A sliding press table is kept straight and level by pairs of 8 × 22 × 11 mm ball bearings, and this bracket carries one pair on the flat face of a steel post, with the table to its right as you face the post. From the axis of its M8 fixing screw in the post, the bearings' screws point at the table 1.2 mm below and 41 mm above, 10 mm out from the post's face; the table's edge is 41.5 mm to the right, with 1 mm to be left free, and the post has a 5.1 mm dowel hole 22 mm to the right and 30 mm up. Each bearing is held by an M5 screw, its middle 8.5 mm from the bracket, and someone leaning on the table's corner pushes the upper one up with as much as 1.4 kN. We need 300 a year.

The upward push acts 49 mm to the side of the fixing screw, so it tries to turn the bracket with about 70 N·m. Friction under one screw shouldn't be trusted with that. A 5 mm dowel 37 mm from the screw takes it as 1.9 kN, or 97 MPa in shear.

The bracket is milled from 20 mm mild steel and powder coated. Its thickness puts the bearings' screws in the middle, 10 mm from the post. An upright leg, 24 × 60 mm, carries both M5 threads in the face beside the table. They are 14 mm deep, as the bearings hang out from them.

A round-ended ear, 20 mm high, reaches across to the M8 screw, whose head sinks into a 14 mm counterbore 10 mm deep. A 7 mm radius joins leg and ear and suits a milling cutter.

CAD program (FreeCAD, mm):

```python
"""Left bracket."""

import math

import FreeCAD as App
import Part
from FreeCAD import Vector

ROLLER_D = 60
LOW_Z = 918
TABLE_W = 740
TABLE_T = 20
STRIP, STRIP_T = 20, 2  # a channel, so that the guide rollers run on metal above and below
TABLE_Z = LOW_Z + ROLLER_D / 2
TOP_Z = TABLE_Z + TABLE_T
STRIP_Z = TOP_Z + STRIP_T - STRIP  # the channel's underside
DOWEL = (5, 12)
GUIDE = (8, 22, 11)
SIDE_PLAY, BRACKET_T, LEG_W, EAR_R, BRACKET_TOP, BRACKET_R = 1, 20, 24, 10, 50, 7
EAR_BORE, EAR_X, EAR_Z = (14, 10), 411.5, LOW_Z + 22
PIN_X, PIN_UP = 389.5, 30  # the bracket's dowel
GUIDE_X = TABLE_W / 2 + SIDE_PLAY
GUIDE_LOW = STRIP_Z - 0.2 - GUIDE[1] / 2  # just clear: the lower roller keeps the drive, and these catch a leaning load
GUIDE_UP = STRIP_Z + STRIP + GUIDE[1] / 2  # on the strip: holds the overhanging table down on the roller
GUIDE_HOLES = (GUIDE_LOW - EAR_Z, GUIDE_UP - EAR_Z)
METRIC = {5: (0.8, 5.5, 8, 4.7, 10), 6: (1, 6.6, 10, 5.2, 12), 8: (1.25, 9, 13, 6.8, 16), 10: (1.5, 11, 16, 8.4, 20), 12: (1.75, 13.5, 18, 10.8, 24)}
TAPPED = {5: 14, 6: 14, 8: 10}


def drilled(points, direction, d, depth):
    """Drill holes as solids, running along the direction."""
    return Part.makeCompound([Part.makeCylinder(d / 2, depth, p, direction) for p in points])


def tapped(body, points, direction, d):
    """Blind threads, drilled three pitches deeper."""
    pitch, depth = METRIC[d][0], TAPPED[d]
    body = body.cut(drilled(points, direction, d, depth))
    return body.cut(drilled(points, direction, round(d - pitch, 1), depth + 3 * pitch))


def bracket_outline():
    """An upright leg for the guide rollers and an ear for the screw; the origin is on the inner face, level with the screw."""
    reach = EAR_X - GUIDE_X
    a = Vector(0, 0, -EAR_R)
    b = Vector(reach, 0, -EAR_R)
    c = Vector(reach, 0, EAR_R)
    d = Vector(LEG_W + BRACKET_R, 0, EAR_R)
    e = Vector(LEG_W, 0, EAR_R + BRACKET_R)
    f = Vector(LEG_W, 0, BRACKET_TOP)
    g = Vector(0, 0, BRACKET_TOP)
    inset = BRACKET_R * (1 - math.sqrt(0.5))
    curves = [
        Part.LineSegment(a, b),
        Part.Arc(b, Vector(reach + EAR_R, 0, 0), c),
        Part.LineSegment(c, d),
        Part.Arc(d, Vector(LEG_W + inset, 0, EAR_R + inset), e),
        Part.LineSegment(e, f),
        Part.LineSegment(f, g),
        Part.LineSegment(g, a),
    ]
    return Part.Wire([curve.toShape() for curve in curves])


def make_right_bracket():
    bracket = Part.Face(bracket_outline()).extrude(Vector(0, -BRACKET_T, 0))
    ear = Vector(EAR_X - GUIDE_X, -BRACKET_T, 0)
    bracket = bracket.cut(drilled([ear], Vector(0, 1, 0), METRIC[8][1], BRACKET_T))
    bracket = bracket.cut(drilled([ear], Vector(0, 1, 0), *EAR_BORE))
    bracket = tapped(bracket, [Vector(0, -BRACKET_T / 2, z) for z in GUIDE_HOLES], Vector(1, 0, 0), 5)
    return bracket.cut(drilled([Vector(PIN_X - GUIDE_X, 0, PIN_UP)], Vector(0, -1, 0), *DOWEL))


result = make_right_bracket().mirror(Vector(0, 0, 0), Vector(1, 0, 0))
Part.show(result)
```
